We need a window between a radio-frequency coil in room air and the oxygen plasma that it lights inside a vacuum chamber.

It lies in a well in the chamber's aluminium lid. The well is 398.5 × 258.5 mm with corners of radius 74.25 mm, and 66 mm deep from the window's seat. The opening below is 352 × 212 mm. The window rests on a soft band 8.5 mm wide round the well's edge, and seals on an O-ring whose middle line measures 374 × 234 mm. A clamp, made to suit your part, holds it down through a pad.

Full air pressure acts from above. The coil works at 13.56 MHz and 1.5 kW and should be as near the plasma as strength allows. A table at 600 °C turns 66 mm below the window. Two per tool, 50 a year.

The field has to pass, so metal is out, and oxygen plasma would eat a plastic. Quartz glass passes the field, stands the plasma and hardly grows when one face is heated.

I make it a flat plate, cut from sheet and without holes or steps. A tub with walls up to the lid's top would have inside corners where quartz cracks, and the clamp can line the well instead. The outline is 398 × 258 mm with 74 mm corners, which leaves 0.25 mm all round; the aluminium grows away from it when warm.

Thickness trades strength against distance to the coil. The plate spans 381 × 241 mm between the inner edges of its band. At 19 mm the air bends it to 0.51 × 0.1 MPa × 241² / 19² = 8 MPa, about a sixth of what quartz usually breaks at. At 12 mm it would be 21 MPa, too much for a brittle part with scratches.

The model, in OpenSCAD:

```openscad
// Plasma window. Heights count from the floor under the tool, so its underside, on the seat, is at z = 1174.

$fn = 256;

PLASMA_L = 350;
PLASMA_W = 210;
PLASMA_SEAT_Z = 1174;
PLASMA_WINDOW_T = 19;
PLASMA_RIM = 24;
PLASMA_FLOOR_Z = PLASMA_SEAT_Z + PLASMA_WINDOW_T;
PLASMA_R = 50;

module oblong(w, h, r) {
    hull()
        for (x = [-1, 1], y = [-1, 1])
            translate([x * (w / 2 - r), y * (h / 2 - r)])
                circle(r);
}

module extrude_z(z0, z1) {
    translate([0, 0, z0])
        linear_extrude(z1 - z0)
            children();
}

module plasma_outline(grow) {
    oblong(PLASMA_L + 2 * grow, PLASMA_W + 2 * grow, PLASMA_R + grow);
}

extrude_z(PLASMA_SEAT_Z, PLASMA_FLOOR_Z)
    plasma_outline(PLASMA_RIM);
```
